Two flaps of a breaker's padlock device swing on one common pin.

- The pin passes through a fixed plastic knuckle, 20 mm long with a 3.1 mm bore, centred on the device's middle.
- On each side a flap's barrel runs from 10.2 to 36 mm from the middle, with a 3.2 mm bore. The flap must turn freely.
- An E-clip, DIN 6799 size 1.9 and 0.5 mm thick, keeps each flap on, just outside its barrel.
- A closed wall on each flap stands 38.1 mm from the middle; the pin ends short of it.
- When somebody forces a locked flap, the pin is bent by up to 1.4 N·m where it leaves the knuckle. It must not stay bent.
- It is used indoors, unpainted, and must not rust.
- 10,000 are needed a year. The shop's lathe has no steady for slender work.

Bending settles the material. A 3 mm pin leaves 0.1 mm of play in the knuckle and 0.2 mm in the flaps, and 1,400 N·mm on its section modulus of 2.65 mm³ gives about 530 MPa. Soft stainless steel would stay bent, so I take 420, which resists rust indoors and can be hardened.

The pin is a length of ground bar, so its running surface needs no turning. Only the ends are worked, each close to the collet, since there is no steady. All cutting is done before hardening.

Each groove starts 36.1 mm from the middle, 0.1 mm outside the barrel. It is 0.55 mm wide for the 0.5 mm clip and 1.9 mm in diameter at its floor. A 1 mm land outside it backs the clip. That makes the pin 75.3 mm long and leaves 0.45 mm to the closed wall at each end. Chamfers of 0.3 mm lead it into the bores.

The model, in OpenSCAD:

```openscad
// Hinge pin.

$fn = 96;

KNUCKLE_OUT = 36;
PIN_D = 3;
PIN_CHAMFER = 0.3;
// for E-clips DIN 6799, size 1.9
GROOVE_D = 1.9;
GROOVE_W = 0.55;
GROOVE_LAND = 1;
GROOVE_AT = KNUCKLE_OUT + 0.1;
PIN_END = GROOVE_AT + GROOVE_W + GROOVE_LAND;

module chamfered_rod() {
    hull() {
        cylinder(d = PIN_D, h = 2 * (PIN_END - PIN_CHAMFER), center = true);
        cylinder(d = PIN_D - 2 * PIN_CHAMFER, h = 2 * PIN_END, center = true);
    }
}

module groove() {
    linear_extrude(GROOVE_W)
        difference() {
            circle(PIN_D);
            circle(d = GROOVE_D);
        }
}

module pin() {
    difference() {
        chamfered_rod();
        for (z = [GROOVE_AT, -GROOVE_AT - GROOVE_W])
            translate([0, 0, z])
                groove();
    }
}

pin();
```
